This housing links a lift cylinder's kingpin to a rocking wheel yoke. Heights are from the floor, distances from the vertical swivel axis.

- Thrust bearing, 170 mm outside, seated at 181; it carries 255 kN, 402 kN at relief pressure.
- Taper bearing below it, 180 mm outside, 37 high, shouldered at 161. A 180 mm cap closes the bottom.
- Shaft seal, 180 x 15, top at 240. Above it turns the cylinder's foot, 198 mm across.
- Rocker axis at 225: two flanged bushes, 90 mm outside and 45 long, with 6.5 mm flanges. The yoke's faces stand at 167; leave 0.5 mm of float.
- Yoke plates at 124 each side must stop the rocking at 3°.
- A gear turns above 293. A sensor bridge needs two M6 screws at 60 to each side, 135 forward.

Both bushes and the bearings need grease. Eighty a year, in dirt and splashes.

All the load passes through one ledge, from the thrust bearing out to the bushes. Under the bearing I leave 14 mm of steel at 164 mm diameter: 402,000 / (π x 164 x 14) = 56 MPa. S355 covers that, and at 80 a year flame-cut slab saves a casting pattern.

The body is 238 x 320 mm and 200 high, with 30 mm corner chamfers. Its sides stand at 119 mm, and their lower edges lie 97 mm below the rocker axis. At 3° they move out 5 mm and meet the yoke plates.

Below 128 mm the body is turned to a 230 mm round. This register is cut in one chucking with the lower bearing seat, then gripped to bore the upper seats, so both bearings share an axis. The 90 mm bush seats are bored 48 mm deep on the mill. A 204 mm recess clears the cylinder's foot. Three M8 x 1 nipple holes feed the two bushes and the bearing room.

The part in CadQuery (millimetres):

```python
"""Swivel housing."""

import math
import cadquery as cq


def polar(r, angle):
    return r * math.cos(math.radians(angle)), r * math.sin(math.radians(angle))


def under(z):
    return cq.Plane(origin=(0, 0, z), xDir=(1, 0, 0), normal=(0, 0, -1))


def radial(d, angle, z):
    """The face on the outside of a cylinder."""
    return cq.Plane(origin=(*polar(d / 2, angle), z), xDir=(0, 0, 1), normal=(*polar(1, angle), 0))


def stepped(z, *steps, lead=1, bore=False):
    """A turned outline of (diameter, z) from z on; each step is (diameter, end). Its proud corners get a lead-in."""
    sign = -1 if bore else 1
    points = [(steps[0][0] - sign * 2 * lead, z), (steps[0][0], z + lead)]
    for (d, end), (following, _) in zip(steps, steps[1:]):
        c = lead if abs(following - d) >= 4 * lead else 0
        if sign * (following - d) > 0:
            points += [(d, end), (following - sign * 2 * c, end), (following, end + c)]
        else:
            points += [(d, end - c), (d - sign * 2 * c, end), (following, end)]
    d, end = steps[-1]
    return list(dict.fromkeys(points + [(d, end - lead), (d - sign * 2 * lead, end)]))


WHEEL_D = 450
AXLE_Z = WHEEL_D / 2
TAPER_OD = 180
CUP_SEAT = TAPER_OD - 0.06
TAPER_STOP = 164
HOUSING_X, HOUSING_Y, HOUSING_Z, HOUSING_CORNER = 119, 160, (90, 290), 30
REGISTER_D, REGISTER_Z = 230, 128  # turned with the lower seat, and gripped while the upper one is bored
BUSH_OD = 90
BUSH_L = 45
SWIVEL_STOPS = (161, 181)  # the thrust bearing above carries the unit's load; the taper bearing below guides and preloads it
THRUST_OD = 170
THRUST_STOP = 146
THRUST_SEAT = THRUST_OD - 0.04
RECESS_D, RECESS_Z = 204, 240
HOUSING_IN = stepped(HOUSING_Z[0], (CUP_SEAT, SWIVEL_STOPS[0]), (TAPER_STOP, SWIVEL_STOPS[0] + 6), (THRUST_STOP, SWIVEL_STOPS[1]),
                     (THRUST_SEAT, SWIVEL_STOPS[1] + 24), (CUP_SEAT, RECESS_Z), (RECESS_D, HOUSING_Z[1]), bore=True)
GREASE_Z = -20
SENSOR_SCREWS = [(-60, 135), (60, 135)]


def drill(body, face, spots, d, depth):
    """Flat-bottomed holes into a face."""
    return body.copyWorkplane(cq.Workplane(face)).pushPoints(spots).hole(d, depth)


def tap(body, face, spots, d, depth, pitch, core_depth):
    """Threaded holes into a face, each with its deeper drilled core."""
    body = drill(body, face, spots, d, depth)
    return drill(body, face, spots, d - pitch, core_depth)


housing = (
    cq.Workplane("XY", origin=(0, 0, HOUSING_Z[0]))
    .rect(2 * HOUSING_X, 2 * HOUSING_Y)
    .extrude(HOUSING_Z[1] - HOUSING_Z[0])
    .edges("|Z")
    .chamfer(HOUSING_CORNER)
)

bore = (
    cq.Workplane("XZ")
    .polyline([(0, HOUSING_Z[0])] + [(d / 2, z) for d, z in HOUSING_IN] + [(0, HOUSING_Z[1])])
    .close()
    .revolve(360, (0, 0, 0), (0, 1, 0))
)
register = (
    cq.Workplane("XY", origin=(0, 0, HOUSING_Z[0]))
    .circle(3 * HOUSING_Y / 2)
    .circle(REGISTER_D / 2)
    .extrude(REGISTER_Z - HOUSING_Z[0])
)
housing = housing.cut(bore).cut(register)

for s in (1, -1):
    seat = cq.Plane(origin=(0, s * HOUSING_Y, AXLE_Z), xDir=(1, 0, 0), normal=(0, s, 0))
    housing = drill(housing, seat, [(0, 0)], BUSH_OD, BUSH_L + 3)

housing = tap(housing, cq.Plane(origin=(0, 0, HOUSING_Z[1])), SENSOR_SCREWS, 6, 14, pitch=1, core_depth=17)

# to both rocker bushes, and to the room under the swivel's bearings
housing = tap(housing, under(REGISTER_Z), [(0, s * (HOUSING_Y + GREASE_Z)) for s in (-1, 1)], 8, 9, pitch=1,
              core_depth=AXLE_Z - BUSH_OD / 2 - REGISTER_Z + 1)
housing = tap(housing, radial(REGISTER_D, 45, 111), [(0, 0)], 8, 9, pitch=1, core_depth=(REGISTER_D - TAPER_OD) / 2 + 1)

result = housing
```
